Each 100 mm omni wheel has two of these back to back, each with nine free rollers, 19 mm across and long on 20 mm bushes, at 40 degree steps on an 81 mm circle; their 3 x 26 mm pins lie along the rim in a plane 9.5 mm from the back, and the two rows are half a step apart. A hub 14 mm across, with flats 12 mm apart and parallel to roller one's radius, drives the pair and clamps it between 20 mm faces, while six M4 screws pass on a 47.5 mm circle with twelve places, 15 degrees from roller one and every 30 from there; they use six places in one carrier and the other six in its mate. A cover closes the pins from outside, its three 4.4 mm pegs entering 2.3 mm deep, 25.7 mm from the axis in line with rollers one, four and seven; one roller may bear 69 N, the drive 1.2 N·m, and 4,000 are needed a year.

At 4,000 a year, with eighteen pin-end seats in each part, this is an injection moulding in glass-filled nylon. All hollows open along the axle and have draft, so that the mould can be two plain halves. That also limits the raised middle to 59 mm across: at 59.6 mm it would overhang the bevelled inner edge of each roller pocket by 0.23 mm, which makes nine small undercuts. The pin seats are half-round grooves in the open face, which the cover closes.

Pockets 20.5 mm wide give each bush half a millimetre of end play. The spokes stop 1.5 mm short of the back, because the other row's rollers reach that plane and turn beside them. Only the middle, 59 mm across, is full depth.

Solid, that middle would sink as it cools. Twelve rooms core it out, leaving a 2.5 mm floor, 1.6 mm ribs and 8.6 mm bosses round the screws. The cover's pegs enter three of the rooms.

A 20 mm boss takes the hub's clamping. A peg and a hole in the back, each 17.5 mm from the axis, let two carriers join one way only, with their hub flats in line.

The part in build123d (millimetres):

```python
"""Roller carrier. The peg on its back enters the other carrier's hole: the two fit one way only, with their hub seats in line."""

from functools import cache
from math import radians, tan
from build123d import *

UP = (Align.CENTER, Align.CENTER, Align.MIN)
M4_CLEAR = 4.5
WHEEL_D = 100
ROLLERS = 9
ROLLER_D = 19
ROLLER_R = (WHEEL_D - ROLLER_D) / 2
ROW_Z = ROLLER_D / 2  # each row's middle from the wheel's middle
PIN_D, PIN_L, PIN_PLAY = 3, 26, 0.04
HALF_T = 8
SPOKE_R, SPOKE_SLOPE_R, SPOKE_TIP_T, SPOKE_EDGE_R = 48, 40, 5.6, 1.5
POCKET_R, POCKET_W, POCKET_CORNER_R = 30.4, 20.5, 3
POCKET_BEVEL, POCKET_BEVEL_ANGLE = 2, 20
DRAFT, SEAT_DRAFT, SEAT_CHAMFER, WALL, RIB = 1, 0.6, 0.5, 2, 1.6
SPOKE_CORE_DEPTH, CORE_CORNER_R = 3.8, 0.7
BOLT_CIRCLE, BOLT_HOLES = 47.5, 12
BOLT_ANGLES = [(k - 0.5) * 360 / BOLT_HOLES for k in range(BOLT_HOLES)]
FLOOR_T = 2.5
ROOM_R, ROOM_CORNER_R, ROOM_FLOOR_R = 28, 1.4, 1.2  # the carrier's coring: ribs, bosses and floor meet in rounds of half the wall or more
BOLT_BOSS_D, CENTRE_BOSS_D, SPACER_D = 8.6, 20, 59  # the spacer stays inside the pockets' bevelled edges, 29.57 from the axis, and leaves no undercut
PEG_D = 4.4
PEG_H = 2.3
PEG_PLAY = 0.1
PEG_CHAMFER = 0.4
CARRIER_PEG_R = 17.5
SPIGOT_D = 14
SPIGOT_FLATS = 12
SPIGOT_PLAY = 0.2


@cache
def spoked_disc():
    """The outer form that carrier and cover share: the pins' plane at z = 0, the face above it."""
    lean = tan(radians(DRAFT))
    with BuildPart() as disc:
        with BuildSketch(Plane.XZ) as section:
            tip = (SPOKE_R - 2 * lean * SPOKE_TIP_T, SPOKE_TIP_T)
            Polygon((0, 0), (SPOKE_R, 0), tip, (SPOKE_SLOPE_R, HALF_T), (0, HALF_T), align=None)
            fillet(section.vertices().sort_by_distance(tip)[0], SPOKE_EDGE_R)
        revolve(axis=Axis.Z)
        with BuildSketch():
            with Locations((POCKET_R, 0)):
                RectangleRounded(WHEEL_D / 4, POCKET_W, POCKET_CORNER_R, align=(Align.MIN, Align.CENTER))
        lower = extrude(amount=HALF_T - POCKET_BEVEL, taper=-DRAFT, mode=Mode.PRIVATE)
        bevel = extrude(lower.faces().sort_by(Axis.Z)[-1], amount=POCKET_BEVEL, taper=-POCKET_BEVEL_ANGLE, mode=Mode.PRIVATE)
        with PolarLocations(0, ROLLERS):
            add(lower + bevel, mode=Mode.SUBTRACT)
    return disc.part


@cache
def row_half():
    """The spoked disc with its pin seats, and each spoke cored out either side of a rib that stops the pins."""
    half_pitch = 180 / ROLLERS
    with BuildPart() as half:
        add(spoked_disc())
        with BuildSketch() as core:
            Circle(SPOKE_R - WALL)
            with Locations((0, POCKET_W / 2 + WALL)):
                Rectangle(SPOKE_R, SPOKE_R, align=Align.MIN, mode=Mode.INTERSECT)
            with Locations(Rot(0, 0, half_pitch) * Pos(0, -RIB / 2)):
                Rectangle(SPOKE_R, SPOKE_R, align=(Align.MIN, Align.MAX), mode=Mode.INTERSECT)
            fillet(core.vertices(), CORE_CORNER_R)
        hollow = extrude(amount=SPOKE_CORE_DEPTH, taper=DRAFT, mode=Mode.PRIVATE)
        with PolarLocations(0, ROLLERS):
            add([hollow, mirror(hollow, Plane.XZ, mode=Mode.PRIVATE)], mode=Mode.SUBTRACT)
        with PolarLocations(ROLLER_R, ROLLERS):
            Cylinder((PIN_D + PIN_PLAY) / 2, PIN_L + 0.2, rotation=(90, 0, 0), mode=Mode.SUBTRACT)
    return half.part


def on_bolt_circle(angles, z=0.0):
    return [Rot(0, 0, a) * Pos(BOLT_CIRCLE / 2, 0, z) for a in angles]


@cache
def peg():
    with BuildPart() as stud:
        Cone(PEG_D / 2, PEG_D / 2 - PEG_H * tan(radians(DRAFT)), PEG_H, align=UP)
        chamfer(stud.edges().sort_by(Axis.Z)[-1], PEG_CHAMFER)
    return stud.part


def carrier_room():
    """One of the twelve rooms between the ribs that run from the middle to the bolt bosses, rounded at its corners and its floor."""
    with BuildPart() as room:
        with BuildSketch() as rooms:
            Circle(ROOM_R)
            Circle(CENTRE_BOSS_D / 2, mode=Mode.SUBTRACT)
            with Locations(*on_bolt_circle(BOLT_ANGLES)):
                Circle(BOLT_BOSS_D / 2, mode=Mode.SUBTRACT)
                Rectangle(BOLT_CIRCLE / 2, RIB, align=(Align.MAX, Align.CENTER), mode=Mode.SUBTRACT)
            fillet(rooms.vertices(), ROOM_CORNER_R)
        extrude(rooms.faces().sort_by(Axis.Y)[-1], amount=ROW_Z - FLOOR_T)
        draft(room.faces().filter_by(Plane.XY, reverse=True), Plane.XY, DRAFT)
        fillet(room.edges().group_by(Axis.Z)[-1], ROOM_FLOOR_R)
    return room.part


with BuildPart() as carrier:
    add(row_half())
    with BuildSketch(Plane.XY.offset(HALF_T)):
        Circle(SPACER_D / 2)
    extrude(amount=ROW_Z - HALF_T, taper=3 * DRAFT)
    with PolarLocations(0, BOLT_HOLES):
        add(carrier_room(), mode=Mode.SUBTRACT)
    with BuildSketch():
        with Locations(*on_bolt_circle(BOLT_ANGLES)):
            Circle(M4_CLEAR / 2)
    extrude(amount=ROW_Z, taper=-DRAFT, mode=Mode.SUBTRACT)
    with BuildSketch():  # the hub's seat is tightest at the outer end
        Circle((SPIGOT_D + SPIGOT_PLAY) / 2)
        Rectangle(2 * SPIGOT_D, SPIGOT_FLATS + SPIGOT_PLAY, mode=Mode.INTERSECT)
    extrude(amount=ROW_Z, taper=-SEAT_DRAFT, mode=Mode.SUBTRACT)
    chamfer(carrier.edges(Select.LAST).group_by(Axis.Z)[0], SEAT_CHAMFER)
    with BuildSketch(Plane.XY.offset(ROW_Z - FLOOR_T)), Locations((-CARRIER_PEG_R, 0)):
        Circle((PEG_D + PEG_PLAY) / 2)
    extrude(amount=FLOOR_T, taper=-SEAT_DRAFT, mode=Mode.SUBTRACT)
    with Locations((CARRIER_PEG_R, 0, ROW_Z)):
        add(peg())

result = carrier.part
```
